Your part holds the airspeed probe under a drone's nose and passes its two pressures to two hoses without letting them mix. Datum: x aft from the nose tip, z up from the ground, all on the centreline.

The probe is a tube 3 mm in diameter and 34 long, with its tip at x 0 and its axis at z 192.5. Total pressure leaves its open rear end. Static pressure enters two pinholes in its sides at x 7 and leaves a small port in its top at x 31.

The nose's underside falls from z 202 at x 25 through 198.4 at x 31 and 195.2 at x 37 to 191.7 at x 45. It has 4 mm holes at x 31 and x 37, where the hoses, 3 mm outside, come down. Expect rain, sun and knocks in handling; air loads are negligible. 120 a year.

Two separate air passages that turn upward inside a piece 23 mm long suit printing, and ASA stands the sun. It prints on its flat underside, so the probe's bore lies along the layers.

The mast is 6 mm wide and runs from x 22 to x 45, so it holds 12 mm of the probe, and 22 mm stands free ahead of it. Its front edge slopes up to the nose, and from about x 27 aft its top is cut to the nose's curve with 0.1 mm for glue. The bore is 3.2 mm and leaves 1 mm of wall below and 1.4 at each side.

The bore runs on to x 38, past the probe's end at x 34. The total-pressure hose drops into that space at x 37. At x 31 a 1.5 mm hole leads up from the static port to the other hose, which stops 2.8 mm above the probe's axis. Glue round probe and hoses keeps the two pressures apart.

The mast's blunt front raises the pressure ahead of it, so it stands 15 mm behind the static pinholes. There it adds about 1% of the dynamic pressure if the front is reckoned as a ball 6 mm across, and 5% if as a long post. With the front at x 12, only 5 mm behind them, it would add 10% to 26%, and that alone would make the airspeed read 5 to 14% low. The price is a longer free end: a knock on the probe's tip bends it at 12/22 = 55% of the force. The drone's nose, close above, raises the pressure at the pinholes too. Reckoned as an ellipsoid 800 long and 160 across, it slows the air at the pinholes to 0.81 of the airspeed and pushes it down at 0.23: that adds 1 - 0.81² - 0.23² = 29%, or 13% if the downward flow doubles its speed round the probe's sides. The airspeed therefore still reads between 1 - √(0.87 x 0.99) = 7% and 1 - √(0.71 x 0.95) = 18% low, mostly because of the nose. At a given attitude the error stays in proportion to the speed, so one factor corrects it: the autopilot's airspeed scale must be set against satellite speed, flown upwind and downwind at cruise and checked again at the lowest speed in use, before the reading is relied on.

CAD program (CadQuery, mm):

```python
"""Pitot mast."""

import math
import cadquery as cq

SIDES = (-1, 1)
HULL = [(0, 224, 228, 2, 2), (4, 219, 233, 7, 2), (15, 210, 244, 17, 2.1), (25, 202, 252, 25, 2.2), (47, 191, 265, 38, 2.3),
        (78, 183, 279, 49, 2.4), (121, 177, 291, 60, 2.5), (179, 172, 304, 70, 2.5), (269, 168, 320, 78, 2.5),
        (361, 167, 330, 80, 2.5), (480, 167, 336, 80, 2.5), (561, 168, 331, 79, 2.5), (700, 172, 316, 73, 2.5),
        (820, 176, 304, 64, 2.5), (961, 182, 293, 52, 2.4), (1064, 186, 283, 43, 2.3), (1175, 191, 266, 34, 2.1),
        (1280, 198, 248, 25, 2), (1300, 199, 244, 23, 2)]
CAP_X = 22
RING_SEAM = 361
PITOT_Z = 192.5
PITOT_D = 3
MAST_X = (22, 48)  # its blunt front stays 15 behind the probe's static pinholes
HOSE_X = (37, 31)
HOSE_SEAT = (0.7, 2.8)
HOSE_D = 3


def between(rows, x):
    """The row at x, on smooth curves through the given rows."""
    k = min(max(sum(row[0] <= x for row in rows) - 1, 0), len(rows) - 2)

    def rate(i):
        return [(b - a) / (rows[i + 1][0] - rows[i][0]) for a, b in zip(rows[i], rows[i + 1])]

    def slope(i):
        return [2 * p * q / (p + q) if p * q > 0 else 0 for p, q in zip(rate(max(i - 1, 0)), rate(min(i, len(rows) - 2)))]

    h = rows[k + 1][0] - rows[k][0]
    t = (x - rows[k][0]) / h
    return [(1 + 2 * t) * (1 - t) ** 2 * a + t * (1 - t) ** 2 * h * p + t * t * (3 - 2 * t) * b + t * t * (t - 1) * h * q
            for a, b, p, q in zip(rows[k], rows[k + 1], slope(k), slope(k + 1))][1:]


def steps(first, last, count):
    return [first + (last - first) * k / count for k in range(count + 1)]


def station(rows, x, inset=0):
    """Bottom, top, half width and fullness of a body at x, a wall's thickness inside its surface."""
    low, high, half, full = between(rows, x)
    lean = [math.hypot(1, b - a) for a, b in zip(between(rows, x - 0.5), between(rows, x + 0.5))]
    return low + inset * lean[0], high - inset * lean[1], half - inset * lean[2], full


def oval(x, low, high, half, full):
    """A body's section at x: two flanks that meet at the keel and the crown with a little draft."""
    flanks = []
    for side in SIDES:
        points = []
        for a in steps(0, math.pi, 12):
            r = (abs(math.cos(a)) ** full + abs(math.sin(a)) ** full) ** (-1 / full)
            points.append(cq.Vector(x, side * half * r * math.sin(a), (low + high) / 2 + (high - low) / 2 * r * math.cos(a)))
        ways = [cq.Vector(0, way * side, -0.03) * (half * math.pi / 12) for way in (1, -1)]
        flanks.append(cq.Edge.makeSpline(points, tangents=ways, parameters=list(range(13)), scale=False))
    return cq.Wire.assembleEdges(flanks)


def body(rows, stations, inset=0):
    return cq.Solid.makeLoft([oval(x, *station(rows, x, inset)) for x in stations])


NOSE_STATIONS = steps(CAP_X - 10, RING_SEAM + 15, 28)


def rod(plane, start, d, length):
    return cq.Workplane(plane, origin=start).circle(d / 2).extrude(length)


result = (
    cq.Workplane("XZ")
    .polyline([(MAST_X[0], PITOT_Z - 2.6), (MAST_X[1] - 3, PITOT_Z - 2.6), (MAST_X[1] - 3, 206),
               (MAST_X[0] + 10, 206), (MAST_X[0], PITOT_Z + 2.6)])
    .close()
    .extrude(3, both=True)
    .cut(cq.Workplane(obj=body(HULL, NOSE_STATIONS, -0.1)))
    .cut(rod("YZ", (0, 0, PITOT_Z), PITOT_D + 0.2, HOSE_X[0] + 1))
    .cut(rod("XY", (HOSE_X[1], 0, PITOT_Z), HOSE_D / 2, 10))
    .cut(rod("XY", (HOSE_X[0], 0, PITOT_Z - 1), HOSE_D + 0.2, 10))
    .cut(rod("XY", (HOSE_X[1], 0, PITOT_Z + HOSE_SEAT[1]), HOSE_D + 0.2, 10))
)
```
